This piece stands on the bench under a stack of pipette tip layers, and the 5.2 N pack is carried by it. The lowest layer rests on it through eleven lengthwise ribs, 9 mm apart, whose feet are 31.8 mm above the bench and may span 90 mm at most; its skirt starts 27.5 mm up, opens 164.4 × 117.4 mm and narrows 1.5° a side, with two 64 mm beads in each long wall, centred 40.5 mm either side of the middle, reaching in to 58.3 mm from the centreline at 28.5 to 29 mm up and sloping back 0.25 mm by 29.4 mm. It must hold that skirt at 10 to 20 N, carry 180 N, clear tip ends that hang 9.8 mm up (none within 8 mm of the middle) by 1.5 mm, and bear 121 °C steam; 200,000 a year come from straight-opening tools.

Ribs that may span only 90 mm cannot cross a 163 mm tub, so a centre wall, level with the rim, halves the span to 80 mm. The tub is injection moulded in polypropylene, which bears the steam. Its walls are 1.5 mm thick and its 1.2 mm floor lies 8 mm below the tip ends.

Eight lips, 8 mm long, catch the beads, two to each. They overlap a bead by 0.35 mm, with undersides 30° from the vertical so that a firm pull frees the skirt. I estimate 14 N, to be tested. The tool parts at the lips' crests, up to which the walls widen by 1°, so it needs no slides. The crests themselves lean in 0.04 mm over their 1.4 mm height, which polypropylene springs past. Above them the rim tapers in to lead the skirt on.

Six finger recesses, 1.2 mm deep, run out through the bottom edge and draw with the cavity. The floor stands 0.6 mm off the bench between narrow feet, which leaves room for the gate's drilled-off stub.

The model, in FreeCAD:

```python
"""Base. Origin: on the bench, under the middle of the floor."""

import math
import FreeCAD as App
import Part
from FreeCAD import Vector

LENGTH, WIDTH = 167, 120  # at the foot of a skirt
CORNER_R = 2
EDGE_R = 0.8
BLEND_R = 0.4
DRAFT = 1.5
WALL = 1.3
WEB_EDGE, RIB_DRAFT = 0.9, 0.5  # the centre wall, at its free edge
PLAY = 0.25  # a side, between a skirt and the step inside it, which is the raised top of the layer below
LAYER_PITCH = 18.5
SEAM = 0.2  # a layer stands on its ribs, so its skirt just clears the ledge round the step below
STEP_H = 4.5
LAND_LEAD = 1  # the lead-in of a land, the raised strip inside a skirt that carries its bead
BEAD, BEAD_FLAT, BEAD_RAMP = 0.25, 0.5, 30  # proud of its land
GRIP = 0.15  # its squeeze on a step
LIP_X, LIP_L, LIP_GRIP = (18, 63), 8, 0.1  # both ways from the middle; a lip presses on the land above the bead
BASE_WALL, BASE_FLOOR = 1.5, 1.2
BASE_SHOWN, BASE_DRAFT = 27.5, 1  # its height below the lowest skirt
RECESS_PITCH, RECESS_SIDE, RECESS_END = 76, 46, 55  # finger recesses: spacing, and widths at the floor
RECESS_H, RECESS_DEPTH, RECESS_SLANT, RECESS_R = 22.5, 1.2, 8, 3
RIM_LEAD, RIM_TAPER = 1, 10  # leads the rim into the skirt
FOOT_H, FOOT_W, GATE_ROOM_D = 0.6, 2.5, 8  # the floor stands clear of the bench between its feet and at the gate
DIMPLE_D, DIMPLE_H = 2, 0.6  # the drill's point, where the sprue is taken off
SLOPE, BASE_SLOPE = math.tan(math.radians(DRAFT)), math.tan(math.radians(BASE_DRAFT))
STEP_L, STEP_W = LENGTH - 2 * (WALL + PLAY), WIDTH - 2 * (WALL + PLAY)
SKIRT_H = LAYER_PITCH - SEAM
DECK_H = SKIRT_H + STEP_H
RIB_FOOT = DECK_H - LAYER_PITCH  # above a skirt's foot; the layer below, or the base's rim and centre wall, bear the ribs here
BEAD_RUN = BEAD / math.tan(math.radians(BEAD_RAMP))
BEAD_TOP = LAND_LEAD + BEAD_FLAT + BEAD_RUN
BASE_H = BASE_SHOWN + RIB_FOOT
BASE_PARTING = BASE_H - RIM_LEAD
BASE_INSET = (BASE_PARTING - BASE_SHOWN) * SLOPE + BASE_PARTING * BASE_SLOPE  # so its rim is as large as a step
BASE_L, BASE_W = STEP_L - 2 * BASE_INSET, STEP_W - 2 * (BASE_INSET + GRIP)  # its long walls clear the beads


def prism(points, direction):
    """A closed polygon, extruded."""
    return Part.Face(Part.makePolygon(points + points[:1])).extrude(direction)


def rounded_rectangle(length, width, radius, z):
    """A wire centred on the Z axis."""
    x, y = length / 2 - radius, width / 2 - radius
    corners = [(x, y, 0), (-x, y, 90), (-x, -y, 180), (x, -y, 270)]
    arcs = [Part.makeCircle(radius, Vector(cx, cy, z), Vector(0, 0, 1), start, start + 90)
            for cx, cy, start in corners]
    edges = []
    for arc, following in zip(arcs, arcs[1:] + arcs[:1]):
        edges += [arc, Part.makeLine(arc.Vertexes[-1].Point, following.Vertexes[0].Point)]
    return Part.Wire(edges)


def drafted_block(length, width, radius, floor, top, slope):
    """A block with round corners, sized at its floor; its sides spread by slope as they rise."""
    spread = (top - floor) * slope
    return Part.makeLoft([rounded_rectangle(length, width, radius, floor),
                          rounded_rectangle(length + 2 * spread, width + 2 * spread, radius + spread, top)],
                         True, True)


def rib(edge, free, root, length):
    """A drafted rib from its free edge to its root (two heights), blended there into a foot inside the floor."""
    half = edge / 2 + (free - root) * math.tan(math.radians(RIB_DRAFT))
    foot, sunk = half + 2 * BLEND_R, root - BLEND_R
    side = [(edge / 2, free), (half, root), (foot, root), (foot, sunk)]
    outline = side + [(-x, z) for x, z in reversed(side)]
    solid = prism([Vector(x, -length / 2, z) for x, z in outline], Vector(0, length, 0))
    return solid.makeFillet(BLEND_R, [e for e in solid.Edges if abs(abs(e.CenterOfMass.x) - half) < 1e-6])


def wall_places(spacing, length, width):
    """Two places on each long side of a rectangle, then one on each end, with +y pointing inward."""
    spots = [(turn, x, -width / 2) for turn in (0, 180) for x in (-spacing / 2, spacing / 2)]
    spots += [(turn, 0, -length / 2) for turn in (90, 270)]
    return [App.Placement(Vector(0, 0, 0), App.Rotation(Vector(0, 0, 1), turn))
            * App.Placement(Vector(x, y, 0), App.Rotation()) for turn, x, y in spots]


def pads(along, length, outline):
    """Pads along both long walls. outline: (inward of a step's drafted face, height above its foot)."""
    pad = prism([Vector(-length / 2, inward + z * SLOPE, z) for inward, z in outline], Vector(length, 0, 0))
    return [pad.transformed(place.toMatrix()) for x in along for place in wall_places(2 * x, STEP_L, STEP_W)[:4]]


def base_form(inset, floor, top):
    """The tub's outside (inset 0) or inside (inset one wall) between two heights, with the six finger recesses."""
    less = 2 * (inset - floor * BASE_SLOPE)
    widths = [RECESS_SIDE] * 4 + [RECESS_END] * 2
    form = drafted_block(BASE_L - less, BASE_W - less, CORNER_R - inset, floor, top, BASE_SLOPE)
    form = form.makeFillet(BLEND_R if inset else EDGE_R,
                           [e for e in form.Edges if abs(e.CenterOfMass.z - floor) < 1e-6])
    height = RECESS_H + inset
    lean = App.Placement(Vector(0, RECESS_DEPTH + inset, 0), App.Rotation(Vector(1, 0, 0), 90 + BASE_DRAFT))
    for place, width in zip(wall_places(RECESS_PITCH, BASE_L, BASE_W), widths):
        half = width / 2 + inset
        half_top = half - height * math.tan(math.radians(RECESS_SLANT))
        recess = prism([Vector(-half, 0, 0), Vector(half, 0, 0), Vector(half_top, height, 0),
                        Vector(-half_top, height, 0)], Vector(0, 0, 2 * RECESS_DEPTH))
        # the two upper corners, halfway through the recess
        corners = [e for e in recess.Edges if abs(e.CenterOfMass.y - height) < 1e-6
                   and abs(e.CenterOfMass.z - RECESS_DEPTH) < 1e-6]
        recess = recess.makeFillet(RECESS_R + inset, corners)
        form = form.cut(recess.transformed((place * lean).toMatrix()))
    return form


floor, panel_l, crest = FOOT_H + BASE_FLOOR, (BASE_L - 3 * FOOT_W) / 2, GRIP - BEAD - LIP_GRIP

# the centre wall is level with the rim
hollow = base_form(BASE_WALL, floor, BASE_H).cut(rib(WEB_EDGE, BASE_H, floor, WIDTH))

spread = BASE_PARTING * BASE_SLOPE
rim = drafted_block(BASE_L + 2 * spread, BASE_W + 2 * spread, CORNER_R + spread,
                    BASE_PARTING, BASE_H, -math.tan(math.radians(RIM_TAPER)))
lips = pads(LIP_X, LIP_L, [(GRIP + BEAD, RIB_FOOT), (crest, RIB_FOOT - RIM_LEAD), (crest, BEAD_TOP),
                           (crest + 3 * BEAD, BEAD_TOP - 3 * BEAD_RUN)])
base = base_form(0, 0, BASE_PARTING).fuse(rim)
base = base.multiFuse([lip.translated(Vector(0, 0, BASE_SHOWN)) for lip in lips]).removeSplitter()
base = base.cut(hollow)

# feet are left under the outer walls and the centre wall
panel = Part.Face(rounded_rectangle(panel_l, BASE_W - 2 * FOOT_W, CORNER_R, 0)).extrude(Vector(0, 0, FOOT_H))
for x in (-(panel_l + FOOT_W) / 2, (panel_l + FOOT_W) / 2):
    base = base.cut(panel.translated(Vector(x, 0, 0)))
base = base.cut(Part.makeCylinder(GATE_ROOM_D / 2, FOOT_H))
base = base.cut(Part.makeCone(DIMPLE_D / 2, 0, DIMPLE_H, Vector(0, 0, FOOT_H)))

result = base.removeSplitter()
Part.show(result)
```
